Each flank of a quadcopter's body needs a wall that shields the circuit boards and carries a light board. It stands between two horizontal 1.5 mm plates, held 17 mm apart by the frame's 4 mm laminate and 13 mm standoffs on it.

Requirements, with x along the body from the wall's middle and y up from the lower plate:
- Both plates have slots 7 x 1.7 mm with round ends, centred at x = ±12.5. The wall must not rattle in them, nor stand out beyond the plates.
- Frame arms leave 38 mm of length.
- A USB-C plug, up to 12.35 x 6.5 mm, passes at x = 0 within the top 7 mm.
- The light board, 40 x 10 mm, is taped outside; its lead's plug, up to 5 mm across, passes at (12.5, 8).
- Vibration from rotors at up to 25,000 rpm; dust and wet grass.
- 4,000 a year.

No screws are needed if the two plates clamp the wall. I rout it from 1.5 mm phenolic laminate, 37 mm long, and make its body 17.06 mm high for a 17 mm gap. The upper plate then springs onto it by 0.06 mm, but that takes up the rattle only at nominal sizes. With ±0.1 mm from the router and ±0.2 mm in the frame's 4 mm laminate, a 16.96 mm wall can meet a 17.2 mm gap and stand 0.24 mm loose. The nip alone would thus let it rattle, so once the plates are screwed together, each slot gets a dab of neutral-cure silicone, pressed from outside into the 0.5 mm gaps at the ends of its tab. It runs on into the reliefs at the tab's root, bonds the wall to both plates and is wiped flush. It must cure before the first flight, and be cut with a knife before the plates come apart.

Two tabs at each edge, 6 mm long, enter the slots. At 1.4 mm they stay just below the outer faces of the 1.5 mm plates. Their square corners bear in the slots' round ends, which fixes the wall lengthwise. A cutter would leave a radius where tab meets shoulder, and that radius would hold the wall off its seat, so each of these corners has a relief of 0.7 mm radius.

The USB notch is 13.5 mm wide and 7.5 mm deep, open at the top: about 0.6 mm each side of the largest plug. A 5.5 mm hole passes the light board's plug.

The model, in OpenSCAD:

```openscad
// Side plate. Lies flat: x along the body, y up from the lower plate.

$fn = 96;
eps = 0.01;

SIDES = [1, -1];
BASE_T = 4;
PLATE_T = 1.5;
FOOT_H = 10;
STANDOFF_L = 13;
BASE_Z = FOOT_H;
ARM_TOP = BASE_Z + BASE_T;
DECK_Z = ARM_TOP + STANDOFF_L;
TAIL_STANDOFF_L = DECK_Z - BASE_Z;
SIDE_L = 37;
SIDE_NIP = 0.06;  // taller than its gap, so that the upper plate springs onto it; silicone in the slots stops rattle where tolerances undo this
TAB_Y = 12.5;
TAB_L = 6;
TAB_H = 1.4;
TAB_RELIEF_R = 0.7;  // lets the shoulders seat
SIDE_NOTCH_L = 13.5;  // passes the largest plug that USB-C allows, 12.35 x 6.5
SIDE_NOTCH_H = 7.5;
SIDE_LEAD_Y = 12.5;  // passes the LED board's plug
SIDE_LEAD_Z = 18;
SIDE_LEAD_D = 5.5;

low = -SIDE_NIP / 2;
high = TAIL_STANDOFF_L + SIDE_NIP / 2;

module rounded_rectangle(length, height, radius) {
    offset(r = radius)
        square([length - 2 * radius, height - 2 * radius], center = true);
}

module outline() {
    notch_r = 1;
    notch_top = high + 2 * notch_r;  // keeps the upper rounding clear of the plate
    notch_bottom = high - SIDE_NOTCH_H;

    offset(r = 0.5) offset(delta = -0.5)
        difference() {
            translate([-SIDE_L / 2, low])
                square([SIDE_L, high - low]);
            translate([0, (notch_top + notch_bottom) / 2])
                rounded_rectangle(SIDE_NOTCH_L, notch_top - notch_bottom, notch_r);
        }
}

module tabs() {
    for (side = SIDES)
        translate([side * TAB_Y, TAIL_STANDOFF_L / 2])
            rounded_rectangle(TAB_L, TAIL_STANDOFF_L + 2 * TAB_H, 0.5);
}

module tab_reliefs() {
    for (side = SIDES, end = SIDES, y = [low, high])
        translate([side * TAB_Y + end * (TAB_L / 2 + TAB_RELIEF_R), y])
            circle(TAB_RELIEF_R);
}

difference() {
    linear_extrude(PLATE_T)
        difference() {
            union() {
                outline();
                tabs();
            }
            tab_reliefs();
        }
    translate([SIDE_LEAD_Y, SIDE_LEAD_Z - BASE_Z, -eps])
        cylinder(d = SIDE_LEAD_D, h = PLATE_T + 2 * eps);
}
```
